Under a motor's power connector stands a hollow metal pedestal, and the joint between its foot and the housing must keep out coolant to IP67 at up to 100 °C. We need 2,000 gaskets a year for it.

Take the connector's axis as datum. The foot measures 74 x 61 mm, its centre 5 mm ahead of the axis, with a 3 mm wall. Four posts, 13 mm across at the top and tapering to 11.5 mm at the foot, stand on a 44.5 mm square and run out into the side walls, the rear two also into the rear wall. Metal collars of 8.5 mm on the posts pass through the joint and fix its gap at 0.8 mm.

The housing's flat is 62.8 mm wide and ends 33 mm behind the axis. Keep clear a 34 mm cable hole on the axis and an earth pad that reaches 37 mm ahead of it.

The collars fix the gap, so the sheet's thickness sets the squeeze: 1 mm nitrile in 0.8 mm gives 20%, whatever the screw torque. It is cut on a steel-rule die.

The outline is 75 x 62 mm, half a millimetre past the foot on each side. That still lies on the flat and ends 0.5 mm short of the housing's rear edge. The band is 4 mm wide, so it covers the 3 mm wall with 0.5 mm to spare on both sides.

Round each collar the band widens into a pad that follows the post, with a 9 mm hole. The pad leaves 1.7 mm of rubber on the inner side, of which the post's foot squeezes the 1.2 mm next to the hole, which stops any water that creeps in through a collar, and more than 4 mm on the outer side, of which at least 3.7 mm lies under the foot and seals against the outside. The middle is one opening that frees the cable hole and the earth pad.

The model, in FreeCAD:

```python
"""Pedestal gasket."""

import math
import FreeCAD as App
import Part
from FreeCAD import Vector

gasket_t = 1
pedestal_foot = (74, 61)
pedestal_shift = 5
pedestal_wall = 3
pedestal_boss_d = 13
stop_seat_d = 9
POWER = dict(holes=44.5)
corner_r = 2.5


def square_of(pitch):
    return [(a * pitch / 2, b * pitch / 2) for a, b in ((1, 1), (-1, 1), (-1, -1), (1, -1))]


def pedestal_section(inset):
    """Low and high corner of the pedestal's foot, inset on all sides."""
    length, width = (foot - 2 * inset for foot in pedestal_foot)
    return (pedestal_shift - length / 2, -width / 2), (pedestal_shift + length / 2, width / 2)


def line(x1, y1, x2, y2):
    return Part.makeLine(Vector(x1, y1, 0), Vector(x2, y2, 0))


def arc(x, y, r, start, end):
    """Arc about (x, y) between two angles in degrees."""
    points = []
    for angle in (start, (start + end) / 2, end):
        a = math.radians(angle)
        points.append(Vector(x + r * math.cos(a), y + r * math.sin(a), 0))
    return Part.Arc(*points).toShape()


def pedestal_opening():
    """Opening that leaves the four screw bosses covered."""
    r = pedestal_boss_d / 2 - 0.3
    c = POWER["holes"] / 2
    (left, _), (right, back) = pedestal_section(pedestal_wall + 0.5)
    half = [
        # boss in the left corner
        line(left, c - r, -c, c - r),
        arc(-c, c, r, -90, 0),
        line(-c + r, c, -c + r, back),
        line(-c + r, back, c - r, back),
        # boss on the right, joined to the back wall
        line(c - r, back, c - r, c),
        arc(c, c, r, 180, 360),
        line(c + r, c, c + r, back),
        line(c + r, back, right - corner_r, back),
        arc(right - corner_r, back - corner_r, corner_r, 90, 0),
    ]
    other_half = [e.mirror(Vector(0, 0, 0), Vector(0, 1, 0)) for e in reversed(half)]
    right_side = line(right, back - corner_r, right, -(back - corner_r))
    left_side = line(left, -(c - r), left, c - r)
    return Part.Face(Part.Wire(half + [right_side] + other_half + [left_side]))


t = gasket_t

(left, front), (right, back) = pedestal_section(-0.5)
plate = Part.makeBox(right - left, back - front, t, Vector(left, front, 0))
corners = [e for e in plate.Edges if e.BoundBox.ZLength > t / 2]
plate = plate.makeFillet(corner_r, corners)

opening = pedestal_opening().extrude(Vector(0, 0, t))
holes = [Part.makeCylinder(stop_seat_d / 2, t, Vector(x, y, 0)) for x, y in square_of(POWER["holes"])]

piece = plate.cut(opening)
for hole in holes:
    piece = piece.cut(hole)

result = piece.removeSplitter()
Part.show(result)
```
